Wing servos sit on removable covers in the lower skin. That skin is 0.6 mm plywood, too thin to hold a screw. Design the frame that edges each opening and takes the cover.

Datum: the middle of the opening, on the skin's outer face, z up into the wing. The opening is 88 × 86 mm with 6 mm corners, and the skin is flat around it.

The cover is 83.4 × 81.4 mm, 1.6 mm thick, with 4 mm corners. Four 2.9 × 9.5 mm tapping screws hold it at x = ±37, y = ±36. What stands on it needs 64 × 67 mm to pass inward.

The servo's pushrod pulls along the skin with 71 N, 17 mm below it, or with 87 N, 9 mm below it. The frame may stand out by 1.5 mm at most. Four per aircraft, twenty a year; outdoors.

71 N at 17 mm is 1.2 N m. Over screws 72 mm apart that is about 8 N each, so the screws are easy. The thin skin is the weak part, and the frame must spread the load into it.

I print it in PA12 powder and paint it. A flange of 100 × 98 mm lies on the outside of the skin, 1 mm thick, and gives 6 mm of glue all round. A collar fills the opening with 0.15 mm of glue on each side and stands 2.5 mm into the wing.

A recess of 84 × 82 mm, 1.6 mm deep, lets the cover lie flush with the flange. It rests on a ledge that leaves 70 × 68 mm open for the servo.

At the corners, 7 mm bosses rise to 9 mm above the skin, with 2.3 mm pilot holes. The ledge alone, 1.9 mm thick, would give the screws less than two turns of thread.

The part in build123d (millimetres):

```python
"""Servo frame. Bonded into the lower skin, whose outside is z = 0."""

from build123d import *

GLUE = 0.15  # bond line
PILOT = 2.3  # for tapping screws of 2.9
BAY = (88, 86)
BAY_R = 6
BAY_LEDGE = 9
BAY_FLANGE = 6
COVER_T = 1.6
COVER_SCREWS = [(i * (BAY[0] / 2 - 7), j * (BAY[1] / 2 - 7)) for i in (-1, 1) for j in (-1, 1)]
UP = (Align.CENTER, Align.CENTER, Align.MIN)

width, length = BAY
with BuildPart() as frame:
    with BuildSketch():
        RectangleRounded(width + 2 * BAY_FLANGE, length + 2 * BAY_FLANGE, BAY_R + BAY_FLANGE)
    extrude(amount=-1)
    with BuildSketch():
        RectangleRounded(width - 2 * GLUE, length - 2 * GLUE, BAY_R)
    extrude(amount=2.5)
    with BuildSketch():
        RectangleRounded(width - 2 * BAY_LEDGE, length - 2 * BAY_LEDGE, 3)
    extrude(amount=5, both=True, mode=Mode.SUBTRACT)
    with Locations(*COVER_SCREWS):
        Cylinder(3.5, 9, align=UP)
        Cylinder(PILOT / 2, 20, mode=Mode.SUBTRACT)
    with BuildSketch(Plane.XY.offset(-1)):  # recess for the cover
        RectangleRounded(width - 4, length - 4, 4)
    extrude(amount=COVER_T, mode=Mode.SUBTRACT)

result = frame.part
```
